- Right half of the cover round a robot's turning neck. It goes on last and must come off for service.
- Datum: body's middle plane (x = 0), neck axis (y = 0, + rearward), heights from the ground.
- Neck tube: 34 diameter, free from 900 to 910.
- Left half: meets this one at x = 0 and sets the outline. Half width 43 at 835, 34 at 900, 38 at 980, 24 at 1,050. It has a pilot for a 2.9 x 13 screw at y = 51, height 1,005; a round button seat, 26 diameter, at y = 47, from 1,045 to 1,050; and its own grip on the tube from 890 to 898.
- Torso collar: top at 834; the neck turns above it.
- Head: a barrel of 38 radius nods about an axis across the neck at y = 0, height 980, from 15° down to 30° up. With the face upright, its stalk, 74 wide, runs forward from the barrel between 25 below and 30 above that axis.
- Load: hands only.
- 60 a year.

The neck swells, narrows and leans back into a hump, so the cover is printed in PA12 with a 2.5 mm wall, and painted to match the other half.

It needs one screw only. Low down, a saddle 8 mm high reaches from the wall to the neck tube and snaps round it with two fingers 2 mm thick. Each must spring out 0.7 mm where its hook begins, about 12 mm from its root: a strain of 1.5 x 2 x 0.7 / 12² = 1.5%, which nylon takes many times. The saddle sits at 900 mm, 2 mm above the left half's grip.

At the nape a 9 mm boss takes the screw, with its head seated 4 mm from the middle plane at the bottom of a 6 mm well. The boss ends inside the wall and joins it all round.

The barrel's room is cut to a radius of 39.2 mm, which leaves 1.2 mm round the nodding head; in front the edge falls away from it. A half-round cut of 26.6 mm diameter closes round the button's seat.

The model, in FreeCAD:

```python
"""Neck cover right. The origin lies on the ground, 22 mm in front of the neck axis, so y is 22 more here than in the brief."""

import FreeCAD as App
import Part
from FreeCAD import Vector
from math import cos, hypot, pi, radians, sin

AXIS_Y = 22  # neck and shoulders stand behind the base's centre
TILT_Z = 980
WALL = 2.5  # printed covers
CLEAR = {2.5: 2.9, 3: 3.4, 4: 4.5, 5: 5.5, 6: 6.6}
NECK_BEARING = (30, 42, 7, 45, 1.5)
COLLAR_Z = 834
NECK_ROWS = [
    (COLLAR_Z + 1, 43, -21, 65, AXIS_Y, 2, 2),
    (862, 37, -15, 58, AXIS_Y, 2.2, 2.2),
    (900, 34, -13, 57, AXIS_Y, 2.5, 2.5),
    (920, 34, -13, 59, AXIS_Y, 2.6, 2.6),
    (938, 37.5, -16, 64, 24, 3, 3),
    (980, 38, -2, 78, 36, 3.3, 3.3),
    (1018, 33, 31, 87, 57, 3.4, 3.4),
    (1046, 27, 47, 91, 69, 3.4, 3.4),
    (1050, 24, 51, 88, 70, 3.4, 3.4),
]
NECK_TOP, STOP_Y, NECK_SCREW = NECK_ROWS[-1][0], 69, (73, 1005)
STOP_SEAT_D, STOP_SEAT_T = 26, 5
NECK_CLIP_Z, NECK_CLIP_H = {1: 890, -1: 900}, 8
BARREL_R = 38
BARREL_GAP = 1.2
CRADLE_LIP, CRADLE_FALL = 25, [(-22, -47), (-45, -56)]  # the neck follows the barrel so many degrees forward, and then falls away from the head


def even(rows, count):
    """Rows at even steps, on curves that pass through the given ones and never overshoot them."""
    steps = [hypot(b[0] - a[0], max(abs(v - u) for u, v in zip(a[1:4], b[1:4]))) for a, b in zip(rows, rows[1:])]
    rates = [[(v - u) / h for u, v in zip(a, b)] for a, b, h in zip(rows, rows[1:], steps)]
    slopes = [rates[0], *([2 * p * q / (p + q) if p * q > 0 else 0 for p, q in zip(a, b)] for a, b in zip(rates, rates[1:])), rates[-1]]
    out = []
    for i in range(count):
        s, k = i * sum(steps) / (count - 1), 0
        while k < len(steps) - 1 and s > steps[k]:
            s, k = s - steps[k], k + 1
        t, h = s / steps[k], steps[k]
        out.append([(1 + 2 * t) * (1 - t) ** 2 * a + t * (1 - t) ** 2 * h * p + t * t * (3 - 2 * t) * b + t * t * (t - 1) * h * q for a, b, p, q in zip(rows[k], rows[k + 1], slopes[k], slopes[k + 1])])
    return out


def oval(z, half, front, back, mid, full_front, full_back, count=32):
    """Points round a level section; a fullness of 2 is an ellipse, 5 nearly a rectangle."""
    points = []
    for k in range(count):
        c, s = cos(2 * pi * (k + 0.5) / count), sin(2 * pi * (k + 0.5) / count)
        full, depth = (full_back, back - mid) if s > 0 else (full_front, mid - front)
        r = (abs(c) ** full + abs(s) ** full) ** (-1 / full)
        points.append(Vector(half * r * c, mid + depth * r * s, z))
    return points


def rings(section, rows, wall, count):
    """The sections of a skin, each point moved inward by wall along the skin's normal."""
    grid, out = [section(*row) for row in even(rows, count)], []
    for i, ring in enumerate(grid):
        below, above = grid[max(i - 1, 0)], grid[min(i + 1, count - 1)]
        points = [p - (ring[(k + 1) % len(ring)] - ring[k - 1]).cross(above[k] - below[k]).normalize() * wall for k, p in enumerate(ring)]
        level = sum(p.z for p in points) / len(points)
        out.append([Vector(p.x, p.y, level) for p in points] if i in (0, count - 1) else points)
    return out


def skin(section, rows, wall=0.0, count=24):
    wires = []
    for ring in rings(section, rows, wall, count):
        curve = Part.BSplineCurve()
        curve.interpolate(Points=ring, PeriodicFlag=True, Parameters=[float(k) for k in range(len(ring) + 1)])
        wires.append(Part.Wire([curve.toShape()]))
    return Part.makeLoft(wires, True, False, False, 8)


def polar(radius, angles):
    return [(radius * cos(radians(a)), radius * sin(radians(a))) for a in angles]


TUBE_COLLAR_R = NECK_BEARING[0] / 2 + 2
NECK_SCREW_SEAT = 4


def neck_clip(side):
    """A saddle from the cover's wall to the neck tube, with two fingers that snap round the tube"""
    r, z = TUBE_COLLAR_R + 0.05, NECK_CLIP_Z[side]
    centre = Vector(0, AXIS_Y, z)
    mouth = TUBE_COLLAR_R - 0.7
    clip = Part.makeCylinder(r + 2, NECK_CLIP_H, centre)
    clip = clip.fuse(Part.makeBox(40, 40, NECK_CLIP_H, centre + Vector(side * 27 - 20, -20, 0)))
    clip = clip.cut(Part.makeCylinder(r, NECK_CLIP_H, centre))
    clip = clip.cut(Part.makeBox(40, 2 * mouth, NECK_CLIP_H, centre + Vector(-side * 20 - 20, -mouth, 0)))
    clip = clip.cut(Part.makeBox(25, 60, NECK_CLIP_H, centre + Vector(-side * 20 - 12.5, -30, 0)))
    return clip.removeSplitter().common(skin(oval, NECK_ROWS, WALL / 2, 30))


def cradle(wall=0.0):
    """What the neck gives up in front of the barrel, so that the nodding head stays a finger's width off; with wall, the inside of that face."""
    lip = polar(BARREL_R + BARREL_GAP, [270 - CRADLE_LIP])[0]
    corners = [(0, 0), (CRADLE_FALL[-1][0], 0), *reversed(CRADLE_FALL), lip]
    points = [Vector(-60, AXIS_Y + y, TILT_Z + z) for y, z in corners]
    section = Part.Face(Part.makePolygon(points + points[:1]))
    if wall:
        section = section.makeOffset2D(wall, 2)
    return section.extrude(Vector(120, 0, 0))


NAPE_BOSS_D, NAPE_BOSS_H = 9, 35
side = -1

nape, outward = Vector(0, *NECK_SCREW), Vector(side, 0, 0)

cover = skin(oval, NECK_ROWS, 0, 30)
inside = skin(oval, [(COLLAR_Z - 3, 44, -22, 66, AXIS_Y, 2, 2), *NECK_ROWS[1:-1]], WALL)
cover = cover.cut(inside.cut(cradle(WALL)))

# the nape screw's boss ends inside the wall, and joins it all round
boss = Part.makeCylinder(NAPE_BOSS_D / 2, NAPE_BOSS_H, nape, outward)
cover = cover.fuse(boss.common(skin(oval, NECK_ROWS, WALL / 2, 30)))

cover = cover.cut(cradle())
cover = cover.cut(Part.makeCylinder(BARREL_R + BARREL_GAP, 120, Vector(-60, AXIS_Y, TILT_Z), Vector(1, 0, 0)))
cover = cover.cut(Part.makeBox(60, 180, NECK_TOP - COLLAR_Z + 20, Vector(min(0, -side * 60), -60, COLLAR_Z - 10)))
cover = cover.fuse(neck_clip(side))

cover = cover.cut(Part.makeCylinder((STOP_SEAT_D + 0.6) / 2, 2 * STOP_SEAT_T, Vector(0, STOP_Y, NECK_TOP - 2 * STOP_SEAT_T)))
cover = cover.cut(Part.makeCylinder(3, 50 - NECK_SCREW_SEAT, nape + outward * NECK_SCREW_SEAT, outward))
cover = cover.cut(Part.makeCylinder(CLEAR[3] / 2, 50, nape, outward))

result = cover.removeSplitter()
Part.show(result)
```
